A rover's wheels have their own ball bearings and need a fixed axle each, held on one side only. 20 a year, front and rear alike.

All distances run outward from the inner support's inner face:
- Two 5 mm plates with 16 mm holes, at 0 to 5 and 35 to 40 mm, with a 30 mm distance piece between them.
- The wheel bearings' inner rings, bore 16 mm, from 105 to 165 mm. They must be clamped endwise.
- A sleeve with a 40 mm bore turns with the wheel round the axle, from 67 mm outward.
- Worst load, with the rover standing on two wheels: 360 N up at the tyre's middle (135 mm), and 290 N outward at the ground, 130 mm below the axle.
- At a front wheel two drive belts pull as well, with up to 640 N each: one at 65.5 mm, toward the rear and 26 degrees upward, the other at 83.5 mm, straight to the rear.

Wheels come off for belt changes, so the axle must allow that without disturbing the supports. It stands in rain and mud.

Both ends must fit 16 mm holes, so the axle is 15.96 mm there and goes in by hand. Between supports and wheel it has a 20 mm collar, from 40 to 105 mm. Its two shoulders are the stops: one against the outer plate, the other against the wheel's inner ring.

Each end has an M8 thread, 18 mm deep, and stops 0.5 mm short of what it carries. A screw and washer therefore clamp the plates at one end and the inner rings at the other, and the wheel comes off by its own screw.

The highest stress is in the 16 mm section beside the collar. The wheel's load bends it upward by 360 × 95 + 290 × 130 = 72 N m. The belts add 640 × 25.5 × sin 26° = 7 N m to that, and 640 × (25.5 × cos 26° + 43.5) = 42.5 N m toward the rear. Together, at right angles, these make 90 N m over 399 mm³, or 225 MPa. That is about 60% of the yield of C45, where common aluminium would have little left.

It is turned from bright bar and zinc-plated.

The model, in build123d:

```python
"""Axle. It points outward along z; z = 0 is its inner end, 0.5 mm outward of the inner support's inner face."""

import math
from build123d import *

PITCH = {3: 0.5, 4: 0.7, 5: 0.8, 6: 1, 8: 1.25}  # metric coarse
CORE = {d: round(d - p, 1) for d, p in PITCH.items()}  # tap drills
LEAD_IN = 0.5  # chamfer on shafts and bores
MOUTH = 0.6
SLIP = 0.04  # comes off a shaft or spigot that is pushed in by hand
TAP_RUN = 3  # a blind hole is drilled this many pitches past its thread
PROFILE = 30
FRAME_W = 720
SIDE_X = FRAME_W / 2
PLATE_T = 5
PLATE_X = SIDE_X + PLATE_T
TRACK = 920
WHEEL_HUB = 60
AXLE_D = 16
AXLE_COLLAR = 20
AXLE_THREAD, AXLE_DEEP, END_GAP = 8, 18, 0.5  # a shaft ends short by END_GAP, so that its screw clamps
AXLE_ROOT = PROFILE + 2 * PLATE_T - END_GAP
AXLE_SEAT = AXLE_ROOT + (TRACK - WHEEL_HUB) / 2 - PLATE_X
AXLE_L = AXLE_SEAT + WHEEL_HUB - END_GAP
UP, DOWN = (Align.CENTER, Align.CENTER, Align.MIN), (Align.CENTER, Align.CENTER, Align.MAX)
CUT = Mode.SUBTRACT


def blind_thread(d, deep):
    """The room of a tapped blind hole, from z = 0 down."""
    with BuildPart() as room:
        Cylinder(d / 2, deep, align=DOWN)
        Cylinder(CORE[d] / 2, deep + TAP_RUN * PITCH[d], align=DOWN)
        Cone(CORE[d] / 2, (d + MOUTH) / 2, (d + MOUTH - CORE[d]) / 2 * math.sqrt(3), align=DOWN)  # 60 degrees, for the lathe's centre
    return room.part


def rim_edges(part, *heights):
    """The widest circular edge at each of these heights."""
    circles = part.edges().filter_by(GeomType.CIRCLE)
    return [circles.filter_by_position(Axis.Z, z - 0.01, z + 0.01).sort_by(SortBy.RADIUS)[-1] for z in heights]


with BuildPart() as axle:
    Cylinder((AXLE_D - SLIP) / 2, AXLE_L, align=UP)
    with Locations((0, 0, AXLE_ROOT)):
        Cylinder(AXLE_COLLAR / 2, AXLE_SEAT - AXLE_ROOT, align=UP)
    chamfer(rim_edges(axle, 0, AXLE_ROOT, AXLE_SEAT, AXLE_L), LEAD_IN)
    with Locations(Pos(0, 0, AXLE_L), Rot(180, 0, 0)):
        add(blind_thread(AXLE_THREAD, AXLE_DEEP), mode=CUT)

result = axle.part
```
